- Sits in the mouth of a moving carriage and lays a rising steel dust strip (16 wide) back onto the housing. Two per product, 100,000 a year.
- Datum: carriage's middle, 0.5 above the surface that the strip lies on; x outward.
- The strip leaves the surface at x = 23.9 and climbs inward on a 26 radius.
- Passage: 20 wide, ceiling at 5.7.
- A guide below has two rails, 8.5 to 9.8 either side of centre, with tops at 1.2. Each has a tooth 0.6 high, its steep 70 degree face at x = 11.4 looking inward.
- A felt wiper 4 thick is glued to the outer face and must end flush with the carriage at x = 24.
- Goes in after the strip, by hand, and must pull out again for service without tools inside.

The shoe needs a spring latch and a smooth sole in one piece, which suits moulded PA6: tough enough to snap repeatedly.

Its sole copies the strip's own 26 mm radius, 0.2 mm above it, so in its right place it guides without pinching. Pushed in further, it would press the strip onto the guide's ramp after 0.2 / tan 24° = 0.45 mm. Arms that ended with their hooks, at x = 9.6, would meet the end of the carriage's bridge, at x = 9, only after 0.6 mm. So the arms reach 0.4 mm further in, to x = 9.2, and stop the shoe after 0.2 mm, with 0.1 mm left above the strip. The body runs from x = 12 to 20, which leaves the 4 mm for the felt. It is 14.8 mm wide and hollowed from above to walls of about 1.3 mm, so it cools evenly.

Two arms, 1.2 mm thick, reach inward from the back wall over the rails and hook behind the teeth. To pass, each bends 0.55 mm over about 7.3 mm: 1.5 x 1.2 x 0.55 / 7.3² = 1.9% strain, which nylon stands. The hooks have a 25 degree lead for pushing in and a 70 degree back face. That face still lets go at a firm pull, estimated at 20 N and to be tested. Fingers can't give it: the shoe ends 4 mm inside the mouth, behind felt that fills it. So the outer wall has a round-bottomed notch in the middle of its top edge, 2.5 mm wide and 2.8 mm deep. An M3 screw turned in from outside bites in the notch and serves as a handle; the passage's ceiling, 0.15 mm above its thread, keeps it there. To let the screw through, the felt needs a slit in its middle, 3.5 mm down from its top edge, which is asked of the wiper's designer.

CAD program (CadQuery, mm):

```python
"""Strip shoe. Goes into the carriage's mouth after the strip, with the wiper on its back, and lays the strip down on its own radius.
Its arms snap behind the guide's teeth, and let go at a pull of about 20 N."""

from math import cos, radians, sin, sqrt, tan
import cadquery as cq

BODY = 48
HALF = BODY / 2
GROOVE_DEPTH = 1.5
DECK = HALF - GROOVE_DEPTH
DRAFT = 1
STRIP_T = 0.08  # with rounded edges; bent to the wave's radius it bears 300 MPa
WAVE_R, WAVE_ANGLE, WAVE_FLAT = 26, 24, 3  # the strip's wave inside the carriage
PLATE_L = 48
LEG_FOOT = 23
WINDOW_W, WINDOW_TOP = 20, 28.7
WIPER_T = 4
GUIDE_PLAY = 0.2
RAIL_W = 1.3
RAIL_H = 1.2
CATCH_X, CATCH_H, CATCH_LAND, CATCH_ANGLE, CATCH_LEAD, CATCH_PLAY = 11.4, 0.6, 0.5, 70, 25, 0.05
SHOE_W, SHOE_FROM, SHOE_WALL, SHOE_LIFT, SHOE_PLAY, ARM_T = 14.8, 12, 1.3, 0.2, 0.1, 1.2
ARM_FROM = 9.2  # the tips stop on the carriage's bridge, at x = 9, before the sole pinches the strip
NOTCH_W, NOTCH_DEPTH = 2.5, 2.8  # an M3 screw bites in it, as a handle to pull the shoe out
GUIDE_END, GUIDE_HALF = PLATE_L / 2 - WIPER_T, WINDOW_W / 2 - GUIDE_PLAY
ARM_TOP = RAIL_H + CATCH_H + CATCH_PLAY + ARM_T


def wave_half_length():
    return (2 * WAVE_R + STRIP_T) * sin(radians(WAVE_ANGLE)) + WAVE_FLAT * cos(radians(WAVE_ANGLE))


def catch_side(x, z, way):
    """A tooth that stands on z with its steep face at x; way 1 on the guide's rail, -1 under the shoe's arm."""
    steep, lead = CATCH_H / tan(radians(CATCH_ANGLE)), CATCH_H / tan(radians(CATCH_LEAD))
    corners = ((0, 0), (steep + CATCH_LAND + lead, 0), (steep + CATCH_LAND, CATCH_H), (steep, CATCH_H))
    return [(x + way * along, z + way * up) for along, up in corners]


def sole_height(x):
    """The shoe's underside, which follows the foot of the wave."""
    return DECK - LEG_FOOT + STRIP_T + SHOE_LIFT + WAVE_R - sqrt(WAVE_R ** 2 - (wave_half_length() - x) ** 2)


def shoe_hollow():
    start, end, top = SHOE_FROM + SHOE_WALL, GUIDE_END - SHOE_WALL, WINDOW_TOP - SHOE_PLAY - LEG_FOOT
    floor = cq.Plane(
        origin=(end, 0, sole_height(end) + SHOE_WALL),
        xDir=(end - start, 0, sole_height(end) - sole_height(start)),
        normal=(sole_height(start) - sole_height(end), 0, end - start),
    )
    outline = cq.Sketch().rect(end - start, SHOE_W - 2 * SHOE_WALL).vertices().fillet(0.8)
    above_floor = cq.Workplane(floor).box(40, 40, 20, centered=(True, True, False))
    return (
        cq.Workplane("XY", origin=((start + end) / 2, 0, top))
        .placeSketch(outline)
        .extrude(-top, taper=DRAFT)
        .intersect(above_floor)
    )


hollow, top, under = shoe_hollow(), WINDOW_TOP - SHOE_PLAY - LEG_FOOT, ARM_TOP - ARM_T
toe = SHOE_FROM + 1
sole = [(x, sole_height(x)) for x in (toe, (toe + GUIDE_END) / 2, GUIDE_END)]
hook = catch_side(CATCH_X + CATCH_H / tan(radians(CATCH_ANGLE)), under, -1)

shoe = (
    cq.Workplane("XZ")
    .moveTo(*sole[0])
    .threePointArc(sole[1], sole[2])
    .lineTo(GUIDE_END, top)
    .lineTo(SHOE_FROM, top)
    .lineTo(SHOE_FROM, ARM_TOP)
    .close()
    .extrude(SHOE_W / 2, both=True)
)
back = cq.Workplane("XY", origin=(GUIDE_END - SHOE_WALL, 0, RAIL_H)).box(
    SHOE_WALL, 2 * GUIDE_HALF, top - RAIL_H, centered=(False, True, False)
)
arm = (
    cq.Workplane("XZ", origin=(0, GUIDE_HALF, 0))
    .polyline([
        (ARM_FROM, under), hook[1], hook[2], hook[3], hook[0],
        (GUIDE_END, under), (GUIDE_END, ARM_TOP), (ARM_FROM, ARM_TOP),
    ])
    .close()
    .extrude(RAIL_W)
)
notch = (
    cq.Workplane("YZ", origin=(GUIDE_END, 0, top))
    .slot2D(2 * NOTCH_DEPTH, NOTCH_W, 90)
    .extrude(-2 * SHOE_WALL)  # through the wall, which thickens downward with its draft
)

result = shoe.union(back).union(arm).union(arm.mirror("XZ")).cut(hollow).cut(notch)
```
